- Holds a belt unit out over a carton track from a carriage that moves up and down.
- Datum: the carriage's lead-screw axis at the carriage's mid-height; x away from the track, z up.
- Carriage face: x −14 to 42, z ±20. M5 screws come through it at x = 15.5, z = ±12 and reach 8 mm beyond the face. Two 5 mm dowels stand out at x = −7, z = ±14.
- Belt unit: a 10 mm plate whose face is at x = −120, square to the carriage face. It has M5 screw holes at z = 12.5 and 28.5 and 5 mm dowel holes at z = 1.5 and 39.5, all 6 mm out from the carriage face.
- Cartons pass with their tops at z = −22 and reach to x = −98.
- Load: 4 kg centred at x = −168 and 50 mm along the track from the belt unit's screws. The 217 mm long belt should stay level within 0.2 mm.
- How many: 60 a year.

Levelness decides this part, more than strength. It is milled from 12 mm aluminium plate, about 40 mm high at its slimmest. At the carriage's edge the bending stress is 40 N × 154 mm / 3,200 mm³ = 2 N/mm². The offset load twists it with 2 N m. Over the free 106 mm that turns it about 0.0004 rad, or 0.1 mm along the belt.

The arm is cranked upward. A straight one would pass only 2 mm over the cartons. This one clears them by 17.5 mm, and its 50 mm high end gives the belt unit a tall seat.

Dowels locate both joints, so the unit comes back level after service. Those in the end face are pressed in, 38 mm apart, and those from the carriage enter reamed slip holes. The M5 threads are cut in the arm itself: two through its thickness and two 13 mm deep in its end.

CAD program (CadQuery, mm):

```python
"""Top arm. About the top belt's carriage: x and z from its lead screw's axis and mid-height, y from its face. It is cranked up over the cartons."""

import cadquery as cq

PIN_PRESS = 0.02  # a dowel's hole is reamed so much under size, and the hole that slips onto it so much over
LOCATOR_D = 5
LOCATOR_IN = 11
TRACK_X = -138
BELT_TOP = 880
CARTON_GAP = 30
ROLLER_D = 22
STRAND_T = 1.5
SHOE_DROP = 5
NIP = 1
BELT_R = ROLLER_D / 2 + STRAND_T
REAR, SIDE_T = 38, 10  # inner face of the rear side plate; thickness of a side plate
TOP_Z = BELT_TOP + CARTON_GAP - NIP + SHOE_DROP + BELT_R
TAIL_Z = 1
ARM_END = (TAIL_Z, 51)
ARM_SCREWS_Z = (18, 34)
ARM_PINS_Z = (7, 45)
BACK_X = TRACK_X + REAR + SIDE_T  # outer face of the rear side plates
CARRIAGE_L = 40
MOUNT_X = 15.5
MOUNT_Z = 12
MOUNT_PINS = [(-7, -14), (-7, 14)]  # the dowels that keep the top conveyor level
TOP_SCREW = (30, 0)
TOP_CARRIAGE_Z = 932
ARM_T = 12
PITCH = {5: 0.8}


def tap(body, spots, m, depth):
    """A blind thread, with its tap drill three pitches deeper."""
    body = body.pushPoints(spots).hole(m, depth)
    return body.pushPoints(spots).hole(m - PITCH[m], depth + round(3 * PITCH[m] + 0.4))


def dowel_holes(body, spots):
    """Blind and reamed for a press fit, 2 mm deeper than the dowel goes."""
    return body.pushPoints(spots).hole(LOCATOR_D - PIN_PRESS, LOCATOR_IN + 2)


end, up, half = BACK_X - TOP_SCREW[0], TOP_Z - TOP_CARRIAGE_Z, CARRIAGE_L / 2
low, high = (up + z for z in ARM_END)

arm = (
    cq.Workplane("XZ")
    .polyline([(end, low), (end + 40, low), (end + 70, -half), (28, -half), (28, half), (end + 70, half), (end + 25, high), (end, high)])
    .close()
    .extrude(-ARM_T)
)
# the bends and the upper corner, then the corners of the carriage end
arm = arm.edges("|Y").filter(lambda e: end + 1 < e.Center().x < 0).fillet(10)
arm = arm.edges("|Y and >X").fillet(4)

arm = (
    arm.copyWorkplane(cq.Workplane("XZ"))
    .pushPoints([(MOUNT_X, s * MOUNT_Z) for s in (-1, 1)])
    .hole(5)
    .pushPoints(MOUNT_PINS)
    .hole(LOCATOR_D + PIN_PRESS)
)

# end face, with local x up along z
end_face = cq.Plane(origin=(end, ARM_T / 2, up), xDir=(0, 0, 1), normal=(-1, 0, 0))
arm = arm.copyWorkplane(cq.Workplane(end_face))
arm = tap(arm, [(z, 0) for z in ARM_SCREWS_Z], 5, 13)
arm = dowel_holes(arm, [(z, 0) for z in ARM_PINS_Z])

result = arm
```
